In a fuse cutout's upper contact, a coil spring pushes a copper leaf down from a fixed steel hood. When the fuseholder drops away, something must stop the leaf, and keep leaf, spring and hood together as one unit. Datum: the leaf's upper face, Z up, contact closed.

- Leaf: 1.52 mm thick, with a 4.2 mm hole in the flat top of a dome 3.7 mm high; the datum is the upper face of this top. The part is fixed here for good.
- Hood: a 7.5 mm hole in a well. The well's floor lies at Z 32.2, is flat over 12.7 mm and 5 mm deep.
- The leaf may drop 5 mm, then must stop. It tilts slightly as it moves.
- Spring: 28 mm inside, round the part.
- Below the leaf there is a recess, 10 mm across and 1.5 mm deep, in the contact underneath.
- Load at the stop: about 60 N, with a knock.
- Outdoors, never greased; 100,000 a year.

The part is a headed pin that is fixed once and never undone, so it is a cold-headed rivet. Stainless 304 heads well and does not rust in the wet hood.

Its 6 mm body is 37.2 mm long under the head: 32.2 mm to the hood plus the 5 mm drop. In the 7.5 mm hole it has 0.75 mm of play all round, so the leaf can tilt without jamming it.

The 12 mm head covers the hole by 2.25 mm all round and sinks into the well when the leaf drops.

At the lower end the body steps down to 4 mm. The step rests on the leaf, and the tail is peened under it to 6.5 mm across and 1.1 mm high, which stays clear of the recess below. The stop load gives 60 / 12.6 = 5 MPa in the tail, so there is ample left for the knock.

The part in build123d (millimetres):

```python
"""Guide rivet."""

from math import sqrt
from build123d import *

PIVOT = Vector(118, 0, 27.5)
LEAN = 1.8
HOLDER = Pos(PIVOT) * Rot(0, -LEAN, 0)
HOLDER_L = 288
TUBE_X = 52
TUBE_Z = -3
CAP_L = 26
CROWN_D = 22
CROWN_R = 3
CAP_Z = TUBE_Z + HOLDER_L - CAP_L
HOOD_Z = 354
LEAF_T = 1.52
DOME_D = 16
DOME_H = 3.7
WELL_H = 5
LEAF_DROP = 5
GUIDE_D = 6
GUIDE_HEAD = (12, 1.8)
GUIDE_TAIL = 4
PEENED = (6.5, 1.1)
TOUCH_R = CROWN_D / 2 - CROWN_R * (1 - sqrt(0.5))  # radius of the circle on which the contact underneath touches the leaf's dome
SEAT = (HOLDER * Pos(TUBE_X, 0, CAP_Z + CAP_L - CROWN_D / 2)).position
LEAF_Z = SEAT.Z + 2 * TOUCH_R - DOME_D / 2 - DOME_H + LEAF_T
GUIDE_L = HOOD_Z - WELL_H + LEAF_DROP - LEAF_Z - DOME_H
UP, DOWN = (Align.CENTER, Align.CENTER, Align.MIN), (Align.CENTER, Align.CENTER, Align.MAX)
peened = True

with BuildPart() as rivet:
    Cylinder(GUIDE_D / 2, GUIDE_L, align=UP)
    with Locations((0, 0, GUIDE_L)):
        Cylinder(GUIDE_HEAD[0] / 2, GUIDE_HEAD[1], align=UP)
    Cylinder(GUIDE_TAIL / 2, LEAF_T, align=DOWN)
    d = PEENED[0] if peened else GUIDE_TAIL
    with Locations((0, 0, -LEAF_T)):
        Cylinder(d / 2, PEENED[1] * (PEENED[0] / d) ** 2, align=DOWN)

result = rivet.part
```
